Behind a grinding head, a perforated guard closes the gap beside the electrical cabinet. Design the piece that holds it. Datum: the right edge of the cabinet's back panel, which is 1.9 mm steel and extends to the left; x right, y back from the panel's rear face, z up from the step where this edge begins. Below the step the panel goes on down, and reaches 185 mm further right.

The perforated sheet is 156 wide and 280 high. It covers x 62 to 218 and z 0 to 280, with its rear face at y 140, and has three holes for M5 screws at x 76, z 15, 140 and 265. The screws go in from the front, and nobody can hold a nut behind. Someone may lean on the guard's far edge with 100 N. Coolant spray and grit reach it. 120 a year.

The guard stands 140 mm behind the panel and starts 62 mm beyond its edge, so the holder must reach both out and back. One sheet with two bends does this. The first leg lies flat on the panel and is welded there over 95 mm, then runs 55 mm past its edge. The second leg goes back 140 mm. The third turns right for 34 mm and takes the perforated sheet on its front face.

It is DC01 steel, laser-cut, bent and powder-coated, and as high as the guard, 280 mm. A push of 100 N at the far edge acts 218 mm from the panel's edge and bends the first leg with 22 Nm. In 3.04 mm sheet that is about 50 MPa, well within the steel's strength. The same thickness holds the M5 threads directly, so no nuts are needed. The inside radius of 3 mm stays clear of the guard's edge.

The part in CadQuery (millimetres):

```python
"""Guard wing. The brief's datum lies at (-185, 576, 862) here; the axes point the same way."""

import cadquery as cq

THICK = 3.04
CAB_D = 576
WING_X = -130
WING_D = 140
WING_Z = (862, 1142)
MESH = (156, 280)

MESH_AT = (WING_X + 7 + MESH[0] / 2, CAB_D + WING_D, sum(WING_Z) / 2)
MESH_SCREWS = [(14 - MESH[0] / 2, z) for z in (-125, 0, 125)]


def corner(x, y):
    """Selects the upright edge at this corner of the section."""
    return cq.selectors.NearestToPointSelector((x, y, sum(WING_Z) / 2))


wing = (
    cq.Workplane("XY", origin=(0, 0, WING_Z[0]))
    .polyline([
        (-280, CAB_D),
        (WING_X, CAB_D),
        (WING_X, CAB_D + WING_D),
        (WING_X + 34, CAB_D + WING_D),
        (WING_X + 34, CAB_D + WING_D + THICK),
        (WING_X - THICK, CAB_D + WING_D + THICK),
        (WING_X - THICK, CAB_D + THICK),
        (-280, CAB_D + THICK),
    ])
    .close()
    .extrude(WING_Z[1] - WING_Z[0])
)

# Inside of the bends, then outside
wing = wing.edges(
    corner(WING_X - THICK, CAB_D + THICK) + corner(WING_X, CAB_D + WING_D)
).fillet(THICK)
wing = wing.edges(
    corner(WING_X, CAB_D) + corner(WING_X - THICK, CAB_D + WING_D + THICK)
).fillet(2 * THICK)

screw_holes = (
    cq.Workplane("XZ", origin=MESH_AT)
    .pushPoints(MESH_SCREWS)
    .circle(5 / 2)
    .extrude(-THICK)
)

result = wing.cut(screw_holes)
```
